- Houses the control electronics of a battery-powered lift, inside a narrow hollow panel.
- Datum: the panel's floor, midway between two M6 holes 238 mm apart.
- Room: 58 mm front to rear, from 31 mm behind the line of the holes to 27 mm ahead of it, 170 mm high. Behind that, above a 4 mm plate on the floor, another 68 mm are free for the gland and the parked plug.
- Circuit board: 100 × 110 × 1.6 mm, with holes on 90 × 102 mm for 2.9 mm screws.
- Three round sockets, M20, M20 and M12, face one end, where their plugs have free room.
- A charging lead enters through an M12 gland. Its plug parks in a rubber grommet made for a 12 mm hole in a 1.5 mm wall.
- Both must be reached through a 160 × 82 mm opening behind the box, centred 15 mm off the datum, away from the sockets, and 96 mm up.
- The board goes in from the front, under a flat cover.
- Indoors. 60 a year; a mould is not affordable.

At 60 a year without a mould, PA12 powder printing suits a box with many bosses and openings. It adds them without extra work.

The tray is 200 × 150 × 46 mm with 2.5 mm walls, which leaves room for the cover in the 58 mm. It is wide enough for the board beside the sockets and their wires, so the board sits 42 mm off centre. Four 7 mm posts hold it 8.5 mm above the inner face. Four 10 mm corner posts take the cover's screws. All have 2.4 mm pilot holes for thread-forming screws.

The sockets sit one above another in the end wall, in holes 0.2 mm over size. The gland's and grommet's holes are in the rear face, within reach of the opening. Around the grommet the wall is recessed from 2.5 to 1.5 mm, the thickness its lip grips. Two 5 mm feet, level with the underside, carry the M6 holes.

CAD program (CadQuery, mm):

```python
"""Control box. The origin is the middle of its rear face, 75 mm above the panel's floor and 27 mm behind the line of the M6 holes; x points away from the sockets, y up and z to the front."""

import cadquery as cq

SIDES = (-1, 1)
CLEAR = {4: 4.5, 6: 6.6, 8: 9}  # ISO 273 medium
PILOT = 2.4  # for 2.9 mm thread-forming screws in plastic
GROMMET_PANEL = 1.5
BOX_W = 200
BOX_H = 150
BOX_D = 46
BOX_WALL = 2.5
BOX_EARS = 119
BOX_EAR_T = 5
BOX_SCREWS = (186, 136)
SOCKET_Z = 27
GLAND_AT, PARK_AT, PARK_HOLE = (-25, -14), (65, -11), 12
SOCKETS = {"Battery": (-44, 20, 4), "Actuator": (-12, 20, 2), "Handset": (18, 12, 3)}  # height, GX size, pins: no plug fits another socket
BOARD_HOLES = (90, 102)
BOARD_AT = (42, 0, 11)


def board_screws():
    return [(BOARD_AT[0] + sx * BOARD_HOLES[0] / 2, BOARD_AT[1] + sy * BOARD_HOLES[1] / 2) for sx in SIDES for sy in SIDES]


pocket = (
    cq.Workplane("XY", origin=(0, 0, BOX_WALL))
    .rect(BOX_W - 2 * BOX_WALL, BOX_H - 2 * BOX_WALL)
    .extrude(BOX_D)
    .edges("|Z")
    .fillet(4)
)
box_posts = cq.Workplane("XY").rarray(*BOX_SCREWS, 2, 2).circle(5).extrude(BOX_D)
board_posts = cq.Workplane("XY").pushPoints(board_screws()).circle(3.5).extrude(BOARD_AT[2])

ear_profile = (
    cq.Sketch()
    .rect(2 * BOX_EARS + 18, 28)
    .vertices()
    .fillet(8)
    .reset()
    .rect(BOX_W - 12, 28, mode="s")
    .push([(-BOX_EARS, 0), (BOX_EARS, 0)])
    .circle(CLEAR[6] / 2, mode="s")
    .reset()
)
ears = cq.Workplane("XZ", origin=(0, -BOX_H / 2, SOCKET_Z)).placeSketch(ear_profile).extrude(-BOX_EAR_T)

box = (
    cq.Workplane("XY")
    .rect(BOX_W, BOX_H)
    .extrude(BOX_D)
    .edges("|Z")
    .fillet(6)
    .cut(pocket)
    .union(box_posts)
    .union(board_posts)
    .union(ears)
)

box = box.cut(cq.Workplane("XY", origin=(0, 0, BOX_D)).rarray(*BOX_SCREWS, 2, 2).circle(PILOT / 2).extrude(-9))
box = box.cut(cq.Workplane("XY", origin=(0, 0, BOARD_AT[2])).pushPoints(board_screws()).circle(PILOT / 2).extrude(-9))
for at, d in ((GLAND_AT, 12.2), (PARK_AT, PARK_HOLE)):
    box = box.cut(cq.Workplane("XY", origin=(*at, 0)).circle(d / 2).extrude(BOX_WALL))
box = box.cut(cq.Workplane("XY", origin=(*PARK_AT, GROMMET_PANEL)).circle(18 / 2).extrude(BOX_WALL))
for y, size, _ in SOCKETS.values():
    box = box.cut(cq.Workplane("YZ", origin=(-BOX_W / 2, y, SOCKET_Z)).circle((size + 0.2) / 2).extrude(BOX_WALL))

result = box
```
